A quick clamp holds a drive unit on the side bar of a leg brace. A lever squeezes the bar against an elastic roller; this piece carries the roller. Distances are from the clamp's face toward the wearer's leg, on the piece's own axis.

- Clamp: an M4 thread, 9 mm deep, with a 6 mm round seat 1.5 mm deep at its mouth.
- Roller hub: 6 mm bore, lying from 0.1 to 4.1 mm; it must turn.
- Bar: its edge passes 7.1 mm from the axis when clamped, from 0.1 to 5.1 mm. An overload may move it only 0.2 mm closer.
- The lever's hook, a 1.8 mm plate with a 5.2 mm slot, swings in from the side at 5.3 to 7.1 mm. It must be caught there and kept from lifting.
- A leather cuff lies at 8.1 mm. Tools reach the piece from that side, with the unit off the brace.
- Side load: 200 N at the roller. Two per product, 200 a year.

Everything here is round, so it is turned from stainless 303 in one piece.

The roller runs on a 5.96 mm journal that goes on into the clamp's seat. There 200 N at 2.1 mm makes 20 MPa. Without the seat, the same bending would fall on the 3 mm relief of the M4 thread, with about 160 MPa.

Next to the roller stands a 13.8 mm collar. Its radius of 6.9 mm leaves 0.2 mm to the bar's edge, so an overload lands on steel and not on the roller. The hook enters a groove behind the collar, 2.1 mm wide and 5 mm across at its floor. That leaves the plate 0.15 mm on each side, and a second collar keeps it in.

The end stops at 8.05 mm, just short of the cuff. No head can stand out, so the piece is driven by a 2.5 mm hexagon socket sunk into it.

The model, in CadQuery:

```python
"""Roller shaft. Z runs along its axis, away from the wearer's leg and into the clamp; z = 0 is the middle of the bar's thickness, and the clamp's face lies at z = 2.6."""

import math
import cadquery as cq

PLAY = 0.1
HOOK_T = 1.8
ROLLER_D = 16
ROLLER_W = 4
ROLLER_SQUEEZE = 0.9
JOURNAL_D = 6
SPIGOT_L = 1.5
STUD_L = 8
HOOK_NECK = 5
BACKING_D = ROLLER_D - 2 * (ROLLER_SQUEEZE + 0.2)  # the steel collar that takes an overload off the roller
STUD_SOCKET = (2.5, 2.5)
THREAD_RELIEF = 1.2
BAR_T = 5


def turned(points):
    """The section of a round piece, from (radius, z) points."""
    return cq.Workplane("XZ").polyline(points).close()


def drilled(diameter, depth):
    """A blind hole down from z = 0, with the drill's point."""
    r = diameter / 2
    return turned([(0, 0), (r, 0), (r, -depth), (0, -depth - r / math.tan(math.radians(70)))]).revolve(360, (0, 0, 0), (0, 1, 0))


CLAMP_FACE = BAR_T / 2 + PLAY
HOOK_TOP = -BAR_T / 2 - 2 * PLAY
STUD_FOOT, STUD_SEAT, JOURNAL_R = HOOK_TOP - HOOK_T - 0.95, CLAMP_FACE + SPIGOT_L, JOURNAL_D / 2 - 0.02
ROLLER_SHOULDER = CLAMP_FACE - ROLLER_W - 2 * PLAY
HOOK_GROOVE = (HOOK_TOP - HOOK_T - 0.15, HOOK_TOP + 0.15)


def clamp_shaft(head, shoulder):
    """Its journal goes on into a seat, which takes the bending off the M4 stud; a hexagon key drives it. head: the section up to the shoulder."""
    tip, thread_end = CLAMP_FACE + STUD_L, STUD_SEAT + THREAD_RELIEF
    shaft = turned([(0, STUD_FOOT), *head, (JOURNAL_R, shoulder), (JOURNAL_R, STUD_SEAT), (1.5, STUD_SEAT), (1.5, thread_end), (2, thread_end),
                    (2, tip - 0.5), (1.5, tip), (0, tip)]).revolve(360, (0, 0, 0), (0, 1, 0))
    socket = (
        cq.Workplane("XY", origin=(0, 0, STUD_FOOT))
        .polygon(6, STUD_SOCKET[0] / math.cos(math.radians(30)))
        .extrude(STUD_SOCKET[1])
    )
    pilot = (
        drilled(STUD_SOCKET[0] - 0.05, STUD_SOCKET[1] + 0.5)
        .rotate((0, 0, 0), (1, 0, 0), 180)
        .translate((0, 0, STUD_FOOT))
    )
    return shaft.cut(socket).cut(pilot)


r, neck, (under, over) = BACKING_D / 2, HOOK_NECK / 2, HOOK_GROOVE

result = clamp_shaft([(r, STUD_FOOT), (r, under), (neck, under), (neck, over), (r, over), (r, ROLLER_SHOULDER)], ROLLER_SHOULDER)
```
